- Central shell of an outdoor six-rotor drone; keeps its electronics dry (IP65). 2,000 a year.
- Datum: centre of the underside, z up, nose toward −y.
- Six arm roots, every 60° from +x: wedges about 48 mm wide, radius 135 to 147, z 8 to 62, with a 36 mm neck outward at z 33, rising 8°. Under each wedge, a 25 mm wide lug reaches in to radius 128 and down to z −4. Each root enters from below; an M3 screw from above at radius 141 draws it home.
- Their hinge pins lie level at radius 141, z 15, and enter from the side; heads 8 mm.
- Load: 60 N up or down, 459 mm beyond each hinge.
- Cover: seals on a rim at z 54; M3 screws from below at (±26, ±100).
- Leg mounts: M3 screws at x ±56 and ±74, y ±40.5 and ±69.5. Battery and payload hang from the four mounts: 105 N of weight, and up to 315 N sideways, 112 mm below the underside.
- Circuit board, 110 × 140: fixed at (±46.8, ±27), underside z 40.
- Each arm's lead passes the wall with its 15.5 × 8.2 plug; a grommet then seals the hole.
- Battery socket, 25 × 12, in the tail at z 12.5, with screws from above at (±17, 124); status window above it.
- Nose: 20 × 7 camera port at z 37.5, closed by a 27 × 13 plate, 1 mm thick.
- Floor: two 14 mm cable ports at (±11, −120), with rubber blanks; a 4 mm vent at (0, −92), under a membrane.

Each arm brings 60 × 0.459 = 27.5 N m into a seat 54 mm high, a couple of at least 510 N on its walls. Stiffness, sealing and many fixing points in one piece call for injection moulding in PA6-GF30, with 3 mm walls round the dry space.

Six housings open downward, so their tapered seats draw with the main mould. Two ribs, 27 mm either side of each arm's axis, lead the moment to the opposite housing. They are 37.5 mm high below the board, which leaves it 2.5 mm, and rise to 52 mm near the walls. A rib also crosses the foot of each leg mount, which the tray's side load tips with 315 × 0.112 / 4 = 8.8 N m. That pulls some 180 N on a screw, or 3 MPa round its 4 × 5 mm insert, which is little for this nylon.

The cover's screws are reached through four closed wells, so a driver never enters the dry space. Only nose, window and battery socket need side cores. The 8.5 mm pin windows and the 18 mm lead holes, which pass the plug's 17.5 mm diagonal, are drilled afterwards; moulded, they would need a core on every arm.

The part in build123d (millimetres):

```python
"""Body."""

from functools import cache
from math import cos, radians, sin, tan
from build123d import *

DRAFT, FINE_DRAFT = 1, 0.6
M3_CLEAR = 3.4
INSERT_D, INSERT_L, INSERT_DEPTH, BOSS_D = 4, 5, 7, 8  # M3 heat-set insert
WALL, KNEE_Z, RIM_Z, CHINE = 3, 29, 54, 12
NOSE_Y, NOSE_HALF, TAIL_Y, TAIL_HALF = 148, 33, 147, 31
SIDE_X, SIDE_HALF = 101, 36
FACET_R, FRONT_FACET, REAR_FACET = 132, (-23, 37), (23, -31)
GRILLE_SLOTS, GRILLE_PITCH, GRILLE_W, GRILLE_DEPTH, GRILLE_TOP = 10, 5, 2.8, 1.3, 4
NOSE_PLATE, NOSE_PLATE_CORNER, NOSE_PLATE_T, NOSE_PLATE_Z = (27, 13), 1.5, 1, 37.5
NOSE_PORT = (20, 7)  # for a pilot's camera
WINDOW_Z = 42.5
WINDOW_H = 22
WINDOW_TOP = 29
WINDOW_FOOT = 19
WINDOW_LAP = 2
INLET = (25, 12)
INLET_Z = 12.5
INLET_Y = 141
INLET_EAR_X = 17
INLET_EAR_Y = 124
INLET_EAR_T = 2.5
TAIL_PANEL, TAIL_PANEL_Z, TAIL_PANEL_DEPTH = (34, 48), (4, 25), 0.8  # the recess round the socket: widths and heights of its foot and top
WELL_X, WELL_Y, WELL_H, WELL_D, WELL_WALL, WELL_SEAT, WELL_HOLE = 26, 100, 72, 14.4, 2, 1.5, 3.9
WELL_GROOVE = (6.6, 0.8)
RIB_OFF, RIB_T, RIB_LOW, RIB_HIGH, FLOOR_BOSS_H, POST_H = 27, 2.8, 37.5, 52, 10, 40
PORT_D, PORT_X, PORT_Y, VENT_D, VENT_Y = 14, 11, -120, 4, -92  # cable ports ahead of ribs, board and battery
BUSH_D = 18
BUSH_Z = 39.5
ARMS = 6
HOOD_R, HOOD_BACK, HOOD_HALF, HOOD_TAPER = 150, 88, 27.5, 4.5
HOOD_FOOT, HOOD_RISE, HOOD_TOP, HOOD_FALL, HOOD_FLAT, HOOD_FLAT_TAPER = 7, 6, 65, 11, 19, 8
HOOD_SIDE, HOOD_FRONT, HOOD_EDGE, HOOD_LEDGE, HOOD_GAP, HOOD_REAR = 4.4, 3.4, 2.2, 1.5, 0.4, 2.8
HOOD_BRIDGE_Z, HOOD_STEP, HOOD_STEP_R = RIM_Z - WALL, 1.5, (FACET_R - 1, FACET_R + 2.2)
TOP_SEAT_Z, TOP_SEAT_D, PIN_WINDOW = 65.4, 6.4, 8.5
SEAT_BACK, SEAT_RIB_IN = 135, 19.5  # the tapered slot that takes a root
SEAT_RIB, SEAT_FIN = (4, 10), (20, 2)  # behind a root: ribs on a long housing's sides, fins on the wall behind a short one
RISE = 8
HINGE_R = 141
HINGE_Z = 15
HINGE_DROP = 17
ROOT_TOP = 62
SHANK_D = 36.2
SLEEVE_START = 15.5
LEG_Y = 55
MOUNT_SCREW_X = (56, 74)
MOUNT_SCREW_Y = 14.5
BOARD_X = 55
BOARD_FACET = 71
ALIGN_UP = (Align.CENTER, Align.CENTER, Align.MIN)
ARM_ANGLES = [360 / ARMS * k for k in range(ARMS)]
CORNERS = [(1, -1), (1, 1), (-1, 1), (-1, -1)]
ARM_FRAME = Location((HINGE_R, 0, HINGE_Z), (0, -RISE, 0)) * Pos(0, 0, HINGE_DROP)  # X along the tube's axis


def slope(degrees):
    return tan(radians(degrees))


NOSE_FACE = Plane((0, -NOSE_Y, RIM_Z), (1, 0, 0), (0, -1, -slope(DRAFT))).shift_origin((0, -NOSE_Y + (RIM_Z - NOSE_PLATE_Z) * slope(DRAFT), NOSE_PLATE_Z))
TAIL_FACE = Plane((0, TAIL_Y - (RIM_Z - WINDOW_Z) * slope(DRAFT), WINDOW_Z), (-1, 0, 0), (0, 1, -slope(DRAFT)))
SEAT_FACES = [Plane((SEAT_BACK, 0, HOOD_BRIDGE_Z), z_dir=(-1, 0, slope(FINE_DRAFT))),
              Plane((HOOD_R - HOOD_FRONT, 0, ROOT_TOP), z_dir=(1, 0, slope(FINE_DRAFT)))]  # behind and before a root, looking away from it


def polygon(points, plane=Plane.XY, inset=0):
    with BuildSketch(plane) as sketch:
        Polygon(*points, align=None)
        if inset:
            offset(amount=-inset, kind=Kind.INTERSECTION)
    return sketch.sketch


def both_sides(half):
    """A closed outline from its half at +X."""
    return [*half, *[(-x, y) for x, y in reversed(half)]]


def faceted(*sections):
    """A ruled loft through polygons, with true planes wherever its sides are flat."""
    with BuildPart() as part:
        loft(sections, ruled=True)
    return Solid(Shell([Face(Wire.make_polygon([edge @ 0 for edge in face.outer_wire().order_edges()])) if face.is_planar else face for face in part.faces()]))


def peg(d, height, draft=DRAFT, mode=Mode.ADD):
    """A drafted boss or core pin of diameter d at its foot, standing at the current locations."""
    Cone(d / 2, d / 2 - height * slope(draft), height, align=ALIGN_UP, mode=mode)


def bore(d, depth):
    """A straight hole from the current locations along their +Z."""
    Cylinder(d / 2, depth, align=ALIGN_UP, mode=Mode.SUBTRACT)


def insert_seat(depth):
    """A tall boss's core hole: straight where the insert sits, drafted beyond."""
    bore(INSERT_D, INSERT_L + 0.5)
    peg(INSERT_D - 0.2, depth, FINE_DRAFT, Mode.SUBTRACT)


def facet_point(across, end, radius=FACET_R):
    """A point on the face that looks along a right front (end -1) or rear (end 1) arm."""
    turn = radians(360 / ARMS)
    return radius * cos(turn) + across * sin(turn), end * (radius * sin(turn) - across * cos(turn))


PLAN = both_sides([(NOSE_HALF, -NOSE_Y), *[facet_point(t, -1) for t in FRONT_FACET], (SIDE_X, -SIDE_HALF),
                   (SIDE_X, SIDE_HALF), *[facet_point(t, 1) for t in REAR_FACET], (TAIL_HALF, TAIL_Y)])


def plan(z, inset=0):
    """The body's outline at a height, drawn in from its rim."""
    return polygon(PLAN, Plane.XY.offset(z), inset)


def window_outline(plane, inset=0):
    with BuildSketch(plane) as sketch:
        add(polygon(both_sides([(WINDOW_FOOT / 2, -WINDOW_H / 2), (WINDOW_TOP / 2, WINDOW_H / 2)]), inset=inset))
        fillet(sketch.vertices(), max(3 - inset, 0.6))
    return sketch.sketch


@cache
def tub(inset=0):
    """The body without its housings; with an inset, what lies that far inside its skin."""
    knee = inset + (RIM_Z - KNEE_Z) * slope(DRAFT)
    floor = inset + CHINE - (CHINE - knee + inset) * inset / KNEE_Z
    return faceted(plan(inset, floor), plan(KNEE_Z, knee), plan(RIM_Z, inset))


def hood_sizes(r):
    """Half width, underside, top and half the top's flat of a housing at a radius."""
    back = HOOD_R - r
    return (HOOD_HALF + back * slope(HOOD_TAPER), HOOD_FOOT - back * slope(HOOD_RISE),
            HOOD_TOP + back * slope(HOOD_FALL), HOOD_FLAT + back * slope(HOOD_FLAT_TAPER))


def hood_section(r, inset=0):
    half, foot, top, flat = hood_sizes(r)
    knee = half - (RIM_Z - KNEE_Z) * slope(DRAFT)
    corners = [(knee - (KNEE_Z - foot) * slope(2 * DRAFT) - inset, foot), (knee - inset, KNEE_Z), (half - inset, RIM_Z),
               (half - inset - HOOD_LEDGE - 0.5, RIM_Z + HOOD_LEDGE), (flat - inset / 2, top - inset)]
    return polygon(both_sides(corners), Plane.YZ.offset(r))


@cache
def hood_room():
    """The room for an arm root, open downward, with the mouth that its stub passes."""
    def section(r):
        half, _, top, flat = hood_sizes(r)
        corners = [(half - HOOD_SIDE + RIM_Z * slope(FINE_DRAFT), -1), (half - HOOD_SIDE, RIM_Z - 1), (flat - 1.5, top - WALL)]
        return polygon(both_sides(corners), Plane.YZ.offset(r))

    front, mouth = HOOD_R - HOOD_FRONT, SHANK_D / 2 + 0.7
    mouth_z = (ARM_FRAME * Pos(SLEEVE_START - 3.5, 0, 0)).position.Z - 0.2
    with BuildPart() as part:
        add(faceted(section(HOOD_BACK - 1), section(HOOD_R)))
        split(bisect_by=SEAT_FACES[1], keep=Keep.BOTTOM)
        with BuildSketch(Plane.YZ.offset(front - 1)):
            with BuildLine():
                flare = mouth + mouth_z * slope(DRAFT)
                Polyline((mouth, mouth_z), (flare, -1), (-flare, -1), (-mouth, mouth_z))
                ThreePointArc((-mouth, mouth_z), (0, mouth_z + mouth), (mouth, mouth_z))
            make_face()
        extrude(amount=HOOD_FRONT + 2)
    return part.part


def hood_step():
    """The raised band round the root of a front or rear housing."""
    back, front = HOOD_STEP_R
    with BuildPart() as part:
        add(faceted(hood_section(back - 1, -HOOD_STEP), hood_section(front + 1, -HOOD_STEP)))
        for way in (1, -1):
            split(bisect_by=Plane((front, 0, RIM_Z), z_dir=(1, 0, way * slope(FINE_DRAFT))), keep=Keep.BOTTOM)
            split(bisect_by=Plane((back, 0, RIM_Z), z_dir=(-1, 0, way * slope(FINE_DRAFT))), keep=Keep.BOTTOM)
    return part.part


@cache
def hood(stepped):
    """One arm housing, before the body trims its back."""
    with BuildPart() as part:
        add(faceted(hood_section(HOOD_BACK), hood_section(HOOD_R - HOOD_EDGE), hood_section(HOOD_R + 1, HOOD_EDGE + 1)))
        if stepped:
            add(hood_step())
        for way in (1, -1):
            split(bisect_by=Plane((HOOD_R, 0, RIM_Z), z_dir=(1, 0, way * slope(FINE_DRAFT))), keep=Keep.BOTTOM)
    return part.part


@cache
def hood_rooms():
    """All six rooms, less the bridges, ribs and pads that their roots bear on."""
    high = hood_sizes(HOOD_BACK)[2] + 1
    lean = (high - HOOD_BRIDGE_Z) * slope(FINE_DRAFT)
    rear = HOOD_GAP + HOOD_REAR
    with BuildPart() as walls:
        add(faceted(plan(HOOD_BRIDGE_Z, -rear), plan(high, -rear - lean)))
        with BuildSketch(Plane.XY.offset(HOOD_BRIDGE_Z)):
            with GridLocations(2 * SEAT_BACK, 0, 2, 1):
                Rectangle(2 * HOOD_REAR, 2 * SIDE_HALF)
        extrude(amount=high - HOOD_BRIDGE_Z, taper=-FINE_DRAFT)
        with BuildSketch(Plane.XY.offset(-2)):
            for angle in ARM_ANGLES:
                length, width = SEAT_FIN if angle % 180 else SEAT_RIB
                with Locations(Rot(0, 0, angle) * Pos(SEAT_BACK, 0)), GridLocations(0, 2 * SEAT_RIB_IN + width, 1, 2):
                    Rectangle(2 * length, width)
        extrude(amount=high + 2, taper=-FINE_DRAFT)
        for angle in ARM_ANGLES:
            split(bisect_by=Plane(Rot(0, 0, angle) * SEAT_FACES[0].location), keep=Keep.TOP)
    with BuildPart() as part:
        with PolarLocations(0, ARMS):
            add(hood_room())
        add(walls.part, mode=Mode.SUBTRACT)
        with Locations((0, 0, ROOT_TOP)), PolarLocations(HINGE_R, ARMS):
            peg(BOSS_D, 2 * WALL, -10, Mode.SUBTRACT)
    return part.part


MOUNT_SCREWS = [(sx * x, sy * LEG_Y + dy * MOUNT_SCREW_Y) for sx, sy in CORNERS for x in MOUNT_SCREW_X for dy in (-1, 1)]
WELLS = [(sx * WELL_X, sy * WELL_Y) for sx, sy in CORNERS]
POSTS = [(sx * RIB_OFF / slope(180 / ARMS), sy * RIB_OFF) for sx, sy in CORNERS]  # where two ribs cross
INLET_EARS = [(side * INLET_EAR_X, INLET_EAR_Y) for side in (1, -1)]
PORTS = [(side * PORT_X, PORT_Y) for side in (1, -1)]
INLET_EAR_Z = INLET_Z - INLET_EAR_T / 2


def wall_r(angle):
    """Radius of the body's inner wall where an arm's wires pass it."""
    return (FACET_R if angle % 180 else SIDE_X) - WALL - (RIM_Z - BUSH_Z) * slope(DRAFT)


BUSH_FACES = [Rot(0, 0, a) * Plane((wall_r(a), 0, BUSH_Z), (0, 1, 0), (1, 0, -slope(DRAFT))).location for a in ARM_ANGLES]


@cache
def well_cores():
    """The wells through which the canopy's screws are reached from below."""
    with BuildPart() as part:
        with Locations(*WELLS):
            peg(WELL_D - 2 * WELL_WALL, WELL_H - WELL_SEAT - WALL)
    return part.part


@cache
def side_openings():
    """What the side cores take out: nose port, status window, battery socket and the recess round it."""
    with BuildPart() as nose:
        with BuildSketch(NOSE_FACE.offset(-NOSE_PLATE_T)):
            RectangleRounded(NOSE_PLATE[0] + 0.4, NOSE_PLATE[1] + 0.4, NOSE_PLATE_CORNER + 0.2)
        extrude(amount=2 * NOSE_PLATE_T)
        with BuildSketch(NOSE_FACE):
            RectangleRounded(*NOSE_PORT, 2)
        extrude(amount=-WALL - 1)
    with BuildPart() as window:
        extrude(window_outline(TAIL_FACE.offset(1), WINDOW_LAP), -WALL - 2)
    with BuildPart() as inlet:
        with BuildSketch(Plane.XZ.offset(-INLET_Y + 10)):
            with Locations((0, INLET_Z)):
                RectangleRounded(INLET[0] + 0.2, INLET[1] + 0.2, 1.6)
        extrude(amount=-14, taper=-FINE_DRAFT)
    with BuildPart() as panel:
        extrude(polygon(both_sides([(w / 2, z) for w, z in zip(TAIL_PANEL, TAIL_PANEL_Z)]), Plane.XZ.offset(-TAIL_Y - 2)), 2 * CHINE)
        add(tub(TAIL_PANEL_DEPTH), mode=Mode.SUBTRACT)
    return nose.part, window.part, inlet.part + panel.part


@cache
def ribs():
    """Two ribs run from each housing's side walls to the housing opposite, low under the power board; they carry the arms' moments"""
    top, far = RIB_T / 2 - RIB_HIGH * slope(FINE_DRAFT), 2 * FACET_R
    with BuildPart() as part:
        for angle in ARM_ANGLES[:ARMS // 2]:
            edge, wall = (BOARD_FACET if angle else BOARD_X) + 2, wall_r(angle)
            with BuildPart(mode=Mode.PRIVATE) as pair:
                for off in (RIB_OFF, -RIB_OFF):
                    extrude(polygon([(off + x, z) for x, z in both_sides([(RIB_T / 2, 0), (top, RIB_HIGH)])], Plane.YZ), far, both=True)
                profile = both_sides([(far, 0), (far, RIB_HIGH), (wall - 8, RIB_HIGH), (edge, RIB_LOW)])
                extrude(polygon(profile, Plane.XZ), far, both=True, mode=Mode.INTERSECT)
            add(pair.part, rotation=(0, 0, angle))
        add(tub(WALL - 1), mode=Mode.INTERSECT)
    return part.part


@cache
def body_moulding():
    high = hood_sizes(HOOD_BACK)[2] + 1
    with BuildPart() as part:
        for angle in ARM_ANGLES:
            add(hood(angle % 180 > 0), rotation=(0, 0, angle))
        add(hood_rooms(), mode=Mode.SUBTRACT)
        add(faceted(plan(RIM_Z, -HOOD_GAP), plan(high, -HOOD_GAP - (high - RIM_Z) * slope(FINE_DRAFT))), mode=Mode.SUBTRACT)
        add(tub())
        add(tub(WALL), mode=Mode.SUBTRACT)
        # seats for the roots' top screws
        with Locations((0, 0, TOP_SEAT_Z)), PolarLocations(HINGE_R, ARMS):
            peg(TOP_SEAT_D, WALL, -3, Mode.SUBTRACT)
        with Locations((0, 0, ROOT_TOP)), PolarLocations(HINGE_R, ARMS):
            bore(M3_CLEAR, 2 * WALL)
        # grille under the nose
        knee_y = -NOSE_Y + (RIM_Z - KNEE_Z) * slope(DRAFT)
        chine = Vector(0, -NOSE_Y + CHINE - knee_y, -KNEE_Z).normalized()
        with BuildSketch(Plane(Vector(0, knee_y, KNEE_Z) + chine * GRILLE_TOP, (1, 0, 0), chine)):
            with GridLocations(GRILLE_PITCH, 0, GRILLE_SLOTS, 1):
                Polygon(*both_sides([(GRILLE_W / 2 - 0.4, -GRILLE_DEPTH), (GRILLE_W / 2 + 0.4, GRILLE_DEPTH)]), align=None)
        extrude(amount=KNEE_Z + WALL, mode=Mode.SUBTRACT)
        add(ribs())
        # bosses
        with Locations((0, 0, 1)):
            with Locations(*MOUNT_SCREWS):
                peg(BOSS_D + 0.4, FLOOR_BOSS_H - 1)
            with Locations(*POSTS):
                peg(BOSS_D + 0.8, POST_H - 1)
            with Locations(*INLET_EARS):
                peg(BOSS_D - 1, INLET_EAR_Z - 1)
            with Locations(*WELLS):
                peg(WELL_D, WELL_H - 1)
        add(well_cores(), mode=Mode.SUBTRACT)
        with Locations(*MOUNT_SCREWS):
            bore(INSERT_D, INSERT_DEPTH)
        with Locations(*[Location((x, y, POST_H), (180, 0, 0)) for x, y in POSTS]):
            insert_seat(POST_H - WALL)
        with Locations(*[(x, y, WALL - 1) for x, y in INLET_EARS]):
            bore(2.3, INLET_Z)
        with Locations(*[(x, y, WELL_H - WELL_SEAT) for x, y in WELLS]):
            peg(BOSS_D + 0.9, WELL_SEAT, -5, Mode.SUBTRACT)
        with Locations(*[(x, y, WELL_H - WELL_SEAT - WELL_GROOVE[1]) for x, y in WELLS]):
            bore(*WELL_GROOVE)
        with Locations(*WELLS):
            bore(WELL_HOLE, WELL_H)
        with Locations(*PORTS):
            bore(PORT_D, WALL)
        with Locations((0, VENT_Y)):
            bore(VENT_D, WALL)
        for opening in side_openings():
            add(opening, mode=Mode.SUBTRACT)
    return part.part


with BuildPart() as part:
    add(body_moulding())
    with Locations(*BUSH_FACES):
        Cylinder(BUSH_D / 2, 2 * WALL + 2, mode=Mode.SUBTRACT)
    with Locations((0, 0, HINGE_Z)), PolarLocations(HINGE_R, ARMS):
        Cylinder(PIN_WINDOW / 2, 2 * HOOD_HALF + 4, rotation=(90, 0, 0), mode=Mode.SUBTRACT)

result = part.part
```
